Cabinet doors get a zigzag face of separate wooden strips, glued to a solid board. This piece fills the upper left corner of a door, seen from the front; there is one on each of four doors, so 2,000 a year.

Take the door's corner as datum. The next strip runs at 45 degrees across the corner, and its near edge meets the door's top and side edges 76.1 mm from the datum. The board's face lies 7 mm behind the cabinet's front, and the strips should finish flush with that front.

All strips should come from one moulded lath, 60 mm wide, with its grain along the zigzag. The wood swells in damp seasons, so neighbouring strips mustn't press on each other. The joints between them should read as lines from across a room. The door's rim is sanded after gluing.

What remains in the corner is a right-angled triangle. I leave 0.5 mm to the next strip for swelling, which makes the two short sides 75.4 mm and the long side 106.6 mm.

The long side is the lath's own moulded edge, so the grain follows the zigzag. The corner then lies 53.3 mm from that edge, inside the lath's 60 mm, and two 45-degree saw cuts finish the outline with no further trimming. The strip is mahogany, 7 mm thick, to come flush with the cabinet.

The lath's edge has a 2.5 mm chamfer. With the neighbour's chamfer it forms a shallow V that throws a shadow, and it hides small differences in height. The two sawn sides are on the door's rim and stay square, because they are sanded flush with the board after pressing.

The part in CadQuery (millimetres):

```python
"""Door strip L1. One chevron strip, its grain along x, cut to the left half of the door's face.

The glued face is z = 0. The origin is on the lath's middle line, where that line would cross the chevrons' seam,
the door's upright middle line, above the door. The door's corner is at x = -265.0, y = 23.3; the long side is y = -30.
"""

from math import cos, radians
import cadquery as cq

WIDTH = 1700
HEIGHT = 805
BOARD = 15
BASE_H, DRAWER_OPENING = 140, 150  # HEIGHT and BASE_H take in the feet's pads
BAY = (WIDTH - 3 * BOARD) / 2
FLOOR, CEILING = BASE_H + BOARD, HEIGHT - BOARD
RAIL_TOP = CEILING - DRAWER_OPENING
GAP, DOOR_GAP = 2, 3  # round a front; at a door's hinge edge
MEETING_GAP = 6  # between a pair of doors cut and hung at 9% moisture; at 12% they swell 4 into it
STRIP_W, STRIP_T, STRIP_ANGLE, STRIP_CHAMFER = 60, 7, 45, 2.5  # moulded lath, chamfered along both edges
STRIP_GAP = 0.5  # room for the laths to swell
STRIP_PITCH = (STRIP_W + STRIP_GAP) / cos(radians(STRIP_ANGLE))
DOOR_W, DOOR_H = (BAY - 2 * DOOR_GAP - MEETING_GAP) / 2, RAIL_TOP - BOARD - FLOOR - 2 * GAP
DOOR_APEX = 43
DOOR_FIELD = (DOOR_W / 2, DOOR_H, DOOR_APEX)


def strip_place(field, side, row):
    """Where a strip lies, from the middle of the chevrons' seam; rows count from the top."""
    _, height, apex = field
    return cq.Location((0, height / 2 - apex - (row - 3.5) * STRIP_PITCH, 0), (0, 0, 1), -side * STRIP_ANGLE)


field = DOOR_FIELD
side = -1
row = 1

width, height, _ = field
seam = strip_place(field, side, row).inverse

lath = (
    cq.Workplane("XY")
    .box(4 * width, STRIP_W, STRIP_T, centered=(True, True, False))
    .edges("|X and >Z")
    .chamfer(STRIP_CHAMFER)
)

# square at the rim
half_field = cq.Workplane("XY").center(side * width / 2, 0).rect(width, height).extrude(STRIP_T)

result = lath.intersect(cq.Workplane(obj=half_field.val().moved(seam)))
```
